Two openings in our cleanroom cabinet, one to a measuring bay and one to the electrics, need the same hatch: 80 a year. Each opening is 820 wide and 512 high in a flat wall, but the wall stays in the upper corner on the lock's side, cut off at 100 each way. Cover it with at least 15 mm of lap. Positions are from the opening's hinged edge, on the right seen from outside, and its mid-height.

- Two bought hinges screw to the hatch's outer face, which must lie 16 out from the wall. Their M5 screws are 2 in, at 197 and 233 above and below the middle.
- A quarter-turn lock with an M22 neck sits 795 in at mid-height.
- A safety sensor stands 4 proud of the wall, 790 in and 226 above the middle. Its tag, 9 high with an M5 thread, goes on the hatch's inside, facing it. They must not touch; the sensing range is 8.
- The hatch to the electrics must be earthed. An M5 stud is welded to its inside later, 50 in at mid-height; it needs no hole.

The hatch hangs on its hinges alone when open.

A lap of 20 all round makes the hatch 860 x 552. I make it as a shallow pan of 1.5 mm 304, laser-cut, bent and polished. A flat sheet of that size would flap; four flanges 16 deep stiffen it and close the gap to the wall.

The 16 depth also suits the sensor. Less the sheet's 1.5, the tag's 9 and the sensor's 4, 1.5 mm remains between them, well inside the range of 8.

The hatch weighs about 6 kg. Its centre is some 430 from the hinges, which are 430 apart, so each sees about 60 N sideways. Thin sheet with two M5 screws a hinge is enough.

All holes are in the face: 5.5 for the hinge and tag screws, 22.5 for the lock. The flanges stay plain.

The part in OpenSCAD (millimetres):

```openscad
// Service hatch. x runs from its own hinged edge, 20 outside the opening's, toward the lock; y runs down from mid-height and z out from the wall.

$fn = 96;
eps = 0.01;

CLEAR_5 = 5.5;
PANEL_HOLE = 22.5;
SKIN = 1.5;
SERVICE_HATCH = [860, 552];
SERVICE_DEPTH = 16;
HINGE_POST = 22;
HINGE_INSET = 61;
HINGE_SCREWS = both(18);
LOCK_INSET = 45;
INTERLOCK_INSET = 50;

function grid(us, vs) = [for (u = us, v = vs) [u, v]];

function both(u, about = 0) = [about - u, about + u];

function arc(centre, r, from, to, steps = $fn / 4) =
    [for (i = [0 : steps])
        let (a = from + (to - from) * i / steps)
        centre + r * [cos(a), sin(a)]];

module holes(points, d, span) {
    for (p = points)
        translate([p[0], p[1], span[0] - eps])
            cylinder(d = d, h = span[1] - span[0] + 2 * eps);
}

// Sheet of thickness t with a flange down at both ends, bent at inside radius r.
module folded(ends, low, top, t, r) {
    left = [ends[0] + t + r, top - t - r];
    right = [ends[1] - t - r, top - t - r];
    polygon(concat(
        [[ends[0], low]],
        arc(left, r + t, 180, 90),
        arc(right, r + t, 90, 0),
        [[ends[1], low], [ends[1] - t, low]],
        arc(right, r, 0, 90),
        arc(left, r, 90, 180),
        [[ends[0] + t, low]]
    ));
}

// A tray, open downward, to its outside sizes, with flanges on all four sides.
module pan(xs, ys, top, depth, t) {
    low = top - depth;
    bend = 2 * t;
    flat_x = [xs[0] + bend, xs[1] - bend];
    flat_y = [ys[0] + bend, ys[1] - bend];

    translate([0, flat_y[1], 0])
        rotate([90, 0, 0])
            linear_extrude(height = flat_y[1] - flat_y[0])
                folded(xs, low, top, t, t);
    translate([flat_x[0], 0, 0])
        rotate([90, 0, 90])
            linear_extrude(height = flat_x[1] - flat_x[0])
                folded(ys, low, top, t, t);
}

function hinge_places(size) = both(size[1] / 2 - HINGE_INSET);

function hinge_screws(size, x) =
    grid([x], [for (y = hinge_places(size), s = HINGE_SCREWS) y + s]);

function interlock_place(size) =
    [size[0] - INTERLOCK_INSET, INTERLOCK_INSET - size[1] / 2];

size = SERVICE_HATCH;

face = [SERVICE_DEPTH - SKIN, SERVICE_DEPTH];

difference() {
    pan([0, size[0]], both(size[1] / 2), SERVICE_DEPTH, SERVICE_DEPTH, SKIN);
    holes(concat(hinge_screws(size, HINGE_POST), [interlock_place(size)]), CLEAR_5, face);
    holes([[size[0] - LOCK_INSET, 0]], PANEL_HOLE, face);
}
```
